Spray hoses on a cleaning robot are screwed into brass sockets, one at each end of a tee. The push-in joints behind them swivel, so the nozzles would droop. This part stops the sockets from turning.

- It stands on a 25 mm wide beam face with 3 mm of aluminium under it. The face's edges are rounded by 4 mm, so its middle 17 mm are flat. Datum: the middle of that face, below the tee's middle.
- The sockets' common axis is parallel to the beam, 38.7 mm above the face and 11.2 mm ahead of its centre line.
- Sockets: hexagons, 20 mm across flats. Their full section lies from 46 to 64 mm on either side of the datum. They go in lengthwise.
- Another bracket, 40 mm wide, passes over the middle; screws must be reached beside it.
- A nozzle may turn by 2° at most when knocked: 10 N at 180 mm from the axis, or 1.8 N m a socket.
- Spray water.
- 600 a year.

Holding a hexagon against turning takes only a hexagonal hole round it. Two such eyes on one strip, bent up at its ends, hold both sockets. The strip is 2 mm 304, cut by laser and bent twice, and stands the spray bare.

The legs' outer faces are 126 mm apart, so each eye sits 61 to 63 mm from the middle, on the socket's full section. The holes are 20.2 mm across flats. That lets the socket slide in, but an open gap would also let it turn by about 0.1 / 5.8 rad, or 1°, to either side of the middle: 2° from stop to stop.

Round each hole the eye has a 14 mm radius, which leaves 2.3 mm at the corners. The leg narrows to the strip's 16 mm below. There 1.8 N m makes 1,800 / (2 × 16² / 6) = 21 MPa in the leg's own plane. The 28 mm of strip between leg and screw is weaker: it twists, at 3 × 1,800 / (16 × 2²) = 84 MPa, by up to 1°. A nozzle droops onto one stop, so with the gap open a knock from below would turn it through the 2° of play and the 1° of twist. That 3° would miss the limit by 1°. So the 0.1 mm gap round each socket is filled with epoxy at assembly, with the socket waxed so that it still slides out. That leaves the twist of up to 1°, which must be tested.

The two M3 screws are 35 mm from the middle, outside the bracket that passes above, so a key reaches them.

The model, in OpenSCAD:

```openscad
// Socket stay. The origin is the datum on the beam's face: x runs along the beam, y backward across the face, and z up from it. Each leg has an eye for a hose socket; epoxy fills the play at assembly.

$fn = 96;
eps = 0.01;

LR = [1, -1];
CLEAR = 3.4; // M3
BRUSH_Y = -512;
BRUSH_D = 130;
SLOPE = 40;
BRUSH_Z = BRUSH_D / 2;
BEAM = 25;
BEAM_FRONT = 73;
BEAM_U = BEAM_FRONT + BEAM / 2;
COLLET_H = 3;
TEE_Y = -488;
TEE_Z = 152;
TEE_RUN = 21;
BRACKET_T = 2;
CONNECTOR_L = 15;
SOCKET_L = 24;
SOCKET_AF = 20;
SOCKET_AT = TEE_RUN + 2 * COLLET_H + 1 + CONNECTOR_L;
STAY_HALF = SOCKET_AT + SOCKET_L - 4;
STAY_W = 16;
STAY_LEG = 12;
STAY_R = 14;
STAY_PLAY = 0.2;
STAY_SCREW_HALF = 35;
U = [cos(SLOPE), sin(SLOPE)];
N = [-sin(SLOPE), cos(SLOPE)];

// The robot's [y, z] of a point that lies u up the slope from the brush's axis, and n square to the slope.
function head_yz(u, n) = [BRUSH_Y, BRUSH_Z] + u * U + n * N;

from_beam = [TEE_Y, TEE_Z] - head_yz(BEAM_U, BEAM / 2);
eye = [from_beam * U, from_beam * N];

// A channel's outline up to the height top, with its lower corners rounded to r about the bends' centres.
module bend_outline(r, top) {
    bend = 2 * BRACKET_T;
    half = STAY_HALF - bend + r;
    hull() {
        for (k = LR)
            translate([k * (STAY_HALF - bend), bend])
                circle(r);
        translate([-half, top - 1])
            square([2 * half, 1]);
    }
}

// Sheet of thickness BRACKET_T, bent to the inside radius BRACKET_T.
module bent_section() {
    difference() {
        bend_outline(2 * BRACKET_T, STAY_LEG);
        bend_outline(BRACKET_T, STAY_LEG + eps);
    }
}

module eye_section() {
    difference() {
        union() {
            hull() {
                translate(eye)
                    circle(STAY_R);
                polygon([[-STAY_W / 2, STAY_LEG], [STAY_W / 2, STAY_LEG], eye]);
            }
            // root within the bent leg
            translate([-STAY_W / 2, STAY_LEG - BRACKET_T])
                square([STAY_W, BRACKET_T]);
        }
        translate(eye)
            rotate(90 - SLOPE)
                circle(d = (SOCKET_AF + STAY_PLAY) / cos(30), $fn = 6);
    }
}

module stay() {
    difference() {
        union() {
            rotate([90, 0, 0])
                linear_extrude(STAY_W, center = true)
                    bent_section();
            for (x = [-STAY_HALF, STAY_HALF - BRACKET_T])
                translate([x, 0, 0])
                    rotate([90, 0, 90])
                        linear_extrude(BRACKET_T)
                            eye_section();
        }
        for (k = LR)
            translate([k * STAY_SCREW_HALF, 0, -eps])
                cylinder(d = CLEAR, h = BRACKET_T + 2 * eps);
    }
}

stay();
```
